- One of two fixed members in a drone's telescopic leg. It hangs from the body and holds the guides for the sliding part.
- Heights from its lower end:
  - lower guide, 0 to 11 mm, slit bore of 16 mm
  - lock, 80 to 91 mm, slit bore of 16 mm
  - accessory cradle, on the left leg only, 162 to 182 mm, slit bore of 16 mm
  - upper guide, 183 to 194 mm, bore 16.1 mm
  - body socket, from 309 mm, bore 16.1 mm and 22 mm deep
- M2.5 screws come from the leg's outer side at 188.5 and 321 mm.
- A sliding tube runs parallel, 25 mm away between axes.
- Worst landing: 9.3 N·m of bending at the upper guide, plus about 100 N along the tube.
- Outdoors, -10 to 50 °C; 1,200 a year.

All these neighbours have round 16 mm bores in line, so a length of stock tube does the job: 6061-T6, 16 × 0.8 mm, sawn to 331 mm and anodised. That length fills the body socket and ends flush with the lower guide.

The section modulus is 138 mm³, so 9.3 N·m gives 67 MPa. The screw hole at the upper guide lies on the bent side and raises the net figure to about 79 MPa. The 100 N along the tube adds 3 MPa, which makes 82 MPa. 6061-T6 carries that, as it yields at about 240 MPa; annealed 6061 would not.

The two 2.6 mm holes go through one wall only. They take the tips of the M2.5 screws, which set the tube's height and angle in the two looser bores while the adhesive there cures. The slit bores grip the plain outside, so the tube needs no holes for them.

The model, in FreeCAD:

```python
"""Fixed leg tube."""

import FreeCAD as App
import Part
from FreeCAD import Vector

SMALL_PIN_HOLE = 2.6
LEG_D = 16
LEG_WALL = 0.8
TEE_TOP = 34
CROSS_T = 11
RAIL_CLAMP_AT = 217
SOCKET_AT = 343
SOCKET_DEPTH = 22
SOCKET_PIN_AT = 12
ALONG_X = Vector(1, 0, 0)


def tube(d, wall, length):
    outer = Part.makeCylinder(d / 2, length)
    bore = Part.makeCylinder(d / 2 - wall, length)
    return outer.cut(bore)


LEG_PINS = (SOCKET_AT + SOCKET_PIN_AT - TEE_TOP, RAIL_CLAMP_AT + CROSS_T / 2 - TEE_TOP)
FIXED_L = SOCKET_AT + SOCKET_DEPTH - TEE_TOP

leg = tube(LEG_D, LEG_WALL, FIXED_L)
for z in LEG_PINS:
    leg = leg.cut(Part.makeCylinder(SMALL_PIN_HOLE / 2, LEG_D, Vector(0, 0, z), ALONG_X))

result = leg
Part.show(result)
```
